Cover for the battery box of a driverless forklift. Mechanics take it off to lift the battery out by crane.

x is measured from the truck's middle, y from its end face.
- It rests on the top edges of two frame plates, which lie at |x| = 382 to 407.
- M6 threads in those edges: |x| = 394.5, y = 610 and 935.
- Thin side panels outside the frame plates end 1 mm below the edges; their outer faces are at |x| = 410, and their upper rims should be covered.
- An upright cover behind ends at y = 582, and a wall in front begins at y = 962.
- Nothing supports it between the frame plates.
- It bears a few tools, 50 N at most; nobody stands on it.
- 200 a year, dry halls.

Four screws and a straight lift are all that the mechanic should need, so the lid is a flat sheet with no lips to catch. Laser-cut DC01, 3 mm thick and powder coated, serves.

It is 820 mm wide, flush with the side panels' outer faces, and hides their rims. From y = 583 to 961 it leaves 1 mm to the cover behind and 1 mm to the wall in front. The four screw holes are slots 6.6 mm wide and 10 mm long, lengthwise along x, which give each M6 screw 2 mm to either side. Round 6.6 mm holes would give it 0.3 mm each way. The two rows of threads, 789 mm apart, could then be only 0.6 mm off, but welding can shift the frame plates by about 2 mm, and the screws wouldn't all go in.

Between the frame plates it spans 764 mm freely. It sags about 2 mm under its own 7 kg, and 50 N in the middle adds about 3 mm at 17 MPa. That is acceptable for a cover with tools on it. Folded edges would stiffen it, but the duty doesn't call for them.

The part in build123d (millimetres):

```python
"""Lid."""

from build123d import *

FRAME_X = 382
FRAME_T = 25
PANEL_X, PANEL_T, TOWER_Y = FRAME_X + FRAME_T, 3, 582
WALL_Y = 962
LID_SCREWS = [(s * (FRAME_X + FRAME_T / 2), y) for s in (1, -1) for y in (610, 935)]
CUT = Mode.SUBTRACT


def outline(points, mode=Mode.ADD):
    """A polygon in the open sketch; a third number rounds that corner."""
    face = Face(Wire.make_polygon([p[:2] for p in points]))
    for p in points:
        if len(p) == 3:
            face = face.fillet_2d(p[2], [face.vertices().sort_by_distance((*p[:2], 0))[0]])
    add(face if face.normal_at().Z > 0 else -face, mode=mode)


def window(x0, x1, y0, y1, r=0, mode=CUT):
    outline([(x, y, r) if r else (x, y) for x, y in ((x0, y0), (x1, y0), (x1, y1), (x0, y1))], mode)


with BuildPart() as p:
    with BuildSketch():
        window(-PANEL_X - PANEL_T, PANEL_X + PANEL_T, TOWER_Y + 1, WALL_Y - 1, 3, Mode.ADD)
        with Locations(*LID_SCREWS):
            SlotOverall(10, 6.6, mode=CUT)  # along x, since welding shifts the frame plates
    extrude(amount=PANEL_T)

result = p.part
```
